This part holds the steering motor of a driverless truck above its gears. All positions are from the motor's axis; x points away from the steering axis, which lies at x = −153 mm.

- Motor on top: 60 mm pilot, four M6 screws on a 72 mm square, shaft pointing down.
- Three posts below, at (0, 62), (0, −62) and (62, 0). Each is 20 mm thick with a 12 mm spigot 5 mm long, and an M8 screw passes down through it. The posts set the gears' centre distance.
- An M12 × 1 sensor, upright, at (−54.9, 63.7).
- The pinion loads the plate with 66 N m, and with 2.8 kN sideways 24 mm below its underside.
- Screw heads that turn with the wheel sweep a 97 mm radius about the steering axis.
- Indoor dust, some grease. 300 a year.

What matters here is that the motor's pilot and the three post seats agree, because together they place the pinion. The blank is laser-cut from 10 mm S235. The 60 mm pilot and the 12 mm seats are then milled in one set-up.

The seats are 6 mm deep for spigots of 5 mm, so the posts' shoulders bear on the plate and not the spigots' ends. Clearance holes of 9 mm pass the M8 screws. The motor's M6 threads and the sensor's M12 × 1 go right through the plate.

The outline follows the posts, with one corner drawn out to x = −70 for the sensor. That corner starts at y = 55, about 100 mm from the steering axis, and so stays outside the turning screw heads. Zinc plating keeps rust off without building up in the seats as paint would.

The part in CadQuery (millimetres):

```python
"""Steering plate."""

import math
import cadquery as cq

MODULE = 3
RING_TEETH = 85
PINION_TEETH = 17
PINION_X = MODULE * (RING_TEETH + PINION_TEETH) / 2
STEER_T = 10
STEER_HOLES = 72
STEER_POSTS = [(0, 62), (0, -62), (62, 0)]
POST_SEAT = 12
POST_SEAT_L = 6
STEER_PILOT = 60
FLAG_R = 117
FLAG_TURN = 33
CLEAR = {3: 3.4, 4: 4.5, 5: 5.5, 6: 6.6, 8: 9, 10: 11, 12: 13.5, 16: 17.5}


def sin(a):
    return math.sin(math.radians(a))


def cos(a):
    return math.cos(math.radians(a))


def plate(corners, t):
    """A plate through corners (x, y, radius)."""
    body = cq.Workplane("XY").polyline([c[:2] for c in corners]).close().extrude(t)
    for x, y, r in corners:
        corner = cq.selectors.NearestToPointSelector((x, y, t / 2))
        body = body.edges("|Z").edges(corner).fillet(r)
    return body


FLAG = (FLAG_R * cos(FLAG_TURN), FLAG_R * sin(FLAG_TURN))  # from the steering axis: here the sensor finds the head of a screw on the gear ring, which passes below the plate

sensor = (FLAG[0] - PINION_X, FLAG[1])
mount = plate([(-48, -76, 10), (40, -76, 20), (76, -20, 20), (76, 20, 20), (40, 82, 20), (-70, 82, 10), (-70, 55, 10), (-48, 30, 20)], STEER_T)
mount = (
    mount
    .pushPoints([(0, 0)]).circle(STEER_PILOT / 2).cutBlind(STEER_T)
    .pushPoints(STEER_POSTS).circle(CLEAR[8] / 2).cutBlind(STEER_T)
    .pushPoints(STEER_POSTS).circle(POST_SEAT / 2).cutBlind(POST_SEAT_L)
    .rarray(STEER_HOLES, STEER_HOLES, 2, 2).circle(6 / 2).cutBlind(STEER_T)
    .pushPoints([sensor]).circle(12 / 2).cutBlind(STEER_T)
)

result = mount
```
